Tomatoes of up to 300 g roll out of a hose into a plastic crate at roughly 2 m/s. I'm after something for the crate's floor so that they don't bruise.

The floor inside is 368 × 238 mm with 4 mm corners. The fruit comes through a soft collar in one end wall. The bottom of its bore is 16 mm above the floor. Its lip stands 4 mm into the crate, and the lip's lowest point is 9 mm above the floor. At the opposite end a 12 mm thick pad stops the fruit. It stands on your part and is fixed to it, with its face 12.5 mm from the wall.

The crate gets carried about and cleaned, so both should lift out together without tools. Ten a year.

A soft flat sheet does the job: 10 mm foam, cut by laser, which needs no die for ten pieces. With the collar's bore 16 mm above the floor, the fruit drops only 6 mm onto it.

The sheet is 358 × 236 mm. It stops 5 mm short of each end wall because its top, at 10 mm, is higher than the collar lip's lowest point at 9 mm. The lip stands out 4 mm, so 1 mm remains between them. Across the crate 1 mm a side is enough to drop it in, and corners of 8 mm clear the crate's 4 mm.

At the far end the stop pad rests on the last 7.5 mm of the sheet and is bonded there. The sheet itself lies loose, held by the walls, so sheet and pad lift out as one piece for cleaning.

The part in CadQuery (millimetres):

```python
"""Crate liner."""

import cadquery as cq

CRATE = (385, 255, 128)
CRATE_RIB = 6
CRATE_WALL = 2.5
CRATE_X, CRATE_HALF = CRATE[0] / 2 - CRATE_RIB, CRATE[1] / 2 - CRATE_RIB
LINER_T = 10
CRATE_ROOM = (2 * (CRATE_X - CRATE_WALL), 2 * (CRATE_HALF - CRATE_WALL))

liner = (
    cq.Workplane("XY")
    .rect(CRATE_ROOM[0] - 10, CRATE_ROOM[1] - 2)
    .extrude(LINER_T)
    .edges("|Z")
    .fillet(8)
)

result = liner
```
